- Holds a robot's teach pendant on the side of an operator's console, ready to be lifted out with one hand.
- Pendant: 1.3 kg, 328 mm high, 58 mm thick; its lower 128 mm is 150 mm wide, and above that it widens to 210 mm.
- Its keys begin 71 mm above its lower edge, on the front. An enabling switch stands 6 mm out of one narrow side, from 28 to 113 mm up and from 18 to 44 mm behind the front.
- The cable comes in from the other narrow side, about 50 mm up and midway between front and back.
- Console: flat side wall of 2 mm mild steel, powder coated after assembly. The pendant's lower edge sits about 860 mm above the floor.
- Load: the pendant dropped in by hand, many times a shift.
- One a console, 40 a year.

The pendant needs a floor, a back and a front, but its narrow sides must stay free for the switch and the cable. That makes a channel whose front wall is turned in a little at each end, and whose ends are otherwise open: one 2 mm sheet of S235, laser cut, with four bends.

The channel is 62 mm wide inside, so the 58 mm pendant has 2 mm on each face. It drops in freely, but has to be aimed to within those 2 mm. The channel is 160 mm long, which leaves the pendant's foot 3 mm at each end, inside the turned-in wall.

The front wall stands 60 mm high. That holds the pendant upright and ends below its lowest keys, which are 73 mm above the channel's underside. The back wall is 50 mm high and gives a flat face to weld to the console, so no screw heads scratch the pendant.

Both are coated together after welding. In a plain channel, nothing stops the pendant sideways but its weight of 13 N. With friction of 0.3, a tug of about 4 N on the cable drags it along such a channel, and a push of about 3 N, 300 mm up, tips it over the end, to fall 860 mm.

So each end of the front wall is turned in, to reach 12 mm behind the wall's inner face. These returns start 8 mm up, over a notch that keeps them clear of the floor's bend, and their free corners are rounded by 5 mm. A tug on the cable only brings the foot up against a return. A push near the top leans the pendant until the returns catch its foot on both sides, after some 10 degrees, and it drops back when let go. The switch passes the return with at least 6 mm to spare; the cable has more.

CAD program (CadQuery, mm):

```python
"""Pendant holster. x = 0 is the face on the console's wall, and z = 0 the channel's underside, 2 below the pendant's lower edge."""

import cadquery as cq

SHEET = 2
BEND = 2 * SHEET  # outside radius; the inside radius is one thickness

HALF = 80  # half the channel's length
RETURN_LOW, RETURN_END = 8, 52  # the returns' lower edge, and how far in they reach

channel = (
    cq.Workplane("XZ")
    .moveTo(0, 50)
    .lineTo(0, BEND)
    .tangentArcPoint((BEND, -BEND))
    .lineTo(66 - BEND, 0)
    .tangentArcPoint((BEND, BEND))
    .lineTo(66, RETURN_LOW)
    .lineTo(66 - SHEET, RETURN_LOW)
    .lineTo(66 - SHEET, BEND)
    .tangentArcPoint((-SHEET, -SHEET))
    .lineTo(BEND, SHEET)
    .tangentArcPoint((-SHEET, SHEET))
    .lineTo(SHEET, 50)
    .close()
    .extrude(HALF, both=True)
)

# notches between the floor's bend and the returns
notches = (
    cq.Workplane("XY", origin=(65, 0, 5))
    .pushPoints([(0, HALF - 2), (0, 2 - HALF)])
    .rect(4, 6)
    .extrude(RETURN_LOW + 1 - 5)
)

# Front wall, with the returns that keep the pendant from leaving by the ends
front = (
    cq.Workplane("XY", origin=(0, 0, RETURN_LOW))
    .moveTo(RETURN_END, -HALF)
    .lineTo(66 - BEND, -HALF)
    .tangentArcPoint((BEND, BEND))
    .lineTo(66, HALF - BEND)
    .tangentArcPoint((-BEND, BEND))
    .lineTo(RETURN_END, HALF)
    .lineTo(RETURN_END, HALF - SHEET)
    .lineTo(66 - BEND, HALF - SHEET)
    .tangentArcPoint((SHEET, -SHEET))
    .lineTo(66 - SHEET, BEND - HALF)
    .tangentArcPoint((-SHEET, -SHEET))
    .lineTo(RETURN_END, SHEET - HALF)
    .close()
    .extrude(60 - RETURN_LOW)
    .edges("|Y and <X")
    .fillet(5)
)

result = channel.cut(notches).union(front)
```
